Behind a small opening in the side of a track frame sits the nut and grease fitting of the track tensioner. We need the cover for it.

- The opening is 76 × 62 mm with 10 mm corners, in a flat, upright 5 mm wall.
- Four M5 threads lie round its centre at ±49 mm along and ±28 mm up.
- The shoes of the track reach 15 mm further out than the wall. Cover and screw heads must stay inside that.
- Rubble and mud fall past it all day, and it has to come off with a hand key whenever the track is tensioned.
- No sealing against water is needed.
- 40 a year.

A flat plate is enough, since the wall is flat and only has to be kept free of rubble. It is laser-cut from 4 mm S235, 118 × 82 mm, then tumbled and painted.

The plate laps the opening by 21 mm at each end and 10 mm above and below. The wide ends give the screws solid wall to sit on beside the opening. Clearance holes of 5.5 mm let all four screws start easily.

At 4 mm the plate resists stones. With a button head of 2.75 mm it stands out 6.75 mm, well inside the 15 mm that the shoes protect. An M5 × 10 screw then has 6 mm left, enough to use the whole 5 mm wall. The corners are rounded to 10 mm, so nothing catches.

The model, in build123d:

```python
"""Track hatch."""

import math
from collections import namedtuple
from build123d import *

Eye = namedtuple("Eye", "x y r")  # in an outline: a lobe of radius r round a centre
ORIGIN = (0, 0)
CLEAR = {3: 3.4, 5: 5.5, 6: 6.6, 8: 9, 10: 11, 12: 13.5, 16: 17.5}
HATCH = (118, 82)
HATCH_SCREWS = [(x, y) for x in (-49, 49) for y in (-28, 28)]
WALL_T = 4


def turned(point, angle):
    """A point turned about the origin."""
    c, s = math.cos(math.radians(angle)), math.sin(math.radians(angle))
    return point[0] * c - point[1] * s, point[0] * s + point[1] * c


def heading(a, b):
    return math.degrees(math.atan2(b[1] - a[1], b[0] - a[0]))


def span(a, b):
    return math.dist(a[:2], b[:2])


def outline(*corners):
    """A face through corners: (x, y) is sharp, (x, y, r) is rounded, and an Eye is a lobe that the edges run into."""
    if sum(a[0] * b[1] - b[0] * a[1] for a, b in zip(corners, corners[1:] + corners[:1])) < 0:
        corners = corners[::-1]
    runs = []
    for a, b in zip(corners, corners[1:] + corners[:1]):
        ra, rb = (c.r if isinstance(c, Eye) else 0 for c in (a, b))
        way = Vector(turned((1, 0), heading(a, b) + math.degrees(math.asin((ra - rb) / span(a, b)))))
        out = Vector(way.Y, -way.X)
        runs.append([Vector(a[:2]) + out * ra, Vector(b[:2]) + out * rb, way])
    for corner, before, after in zip(corners, runs[-1:] + runs, runs):
        if len(corner) == 3 and not isinstance(corner, Eye):
            back = corner[2] * math.tan(math.radians(before[2].get_angle(after[2])) / 2)
            before[1], after[0] = before[1] - before[2] * back, after[0] + after[2] * back
    edges = []
    for before, (start, end, way) in zip(runs[-1:] + runs, runs):
        if (start - before[1]).length > 1e-6:
            edges.append(Edge.make_tangent_arc(before[1], before[2], start))
        if (end - start).dot(way) < -1e-6:
            raise ValueError(f"the radii beside {start} run into each other")
        if (end - start).length > 1e-6:
            edges.append(Edge.make_line(start, end))
    return Face(Wire(edges))


def oblong(x0, y0, x1, y1, radius=0):
    return outline(*[(x, y, radius) for x, y in ((x0, y0), (x1, y0), (x1, y1), (x0, y1))])


def centred(width, height, radius=0, at=ORIGIN):
    return oblong(at[0] - width / 2, at[1] - height / 2, at[0] + width / 2, at[1] + height / 2, radius)


def holes(diameter, *points, on=Plane.XY):
    with Locations(*[on.location * Pos(*point) for point in points]):
        Hole(diameter / 2)


with BuildPart() as hatch:
    extrude(centred(*HATCH, 10), WALL_T)
    holes(CLEAR[5], *HATCH_SCREWS)

result = hatch.part
```
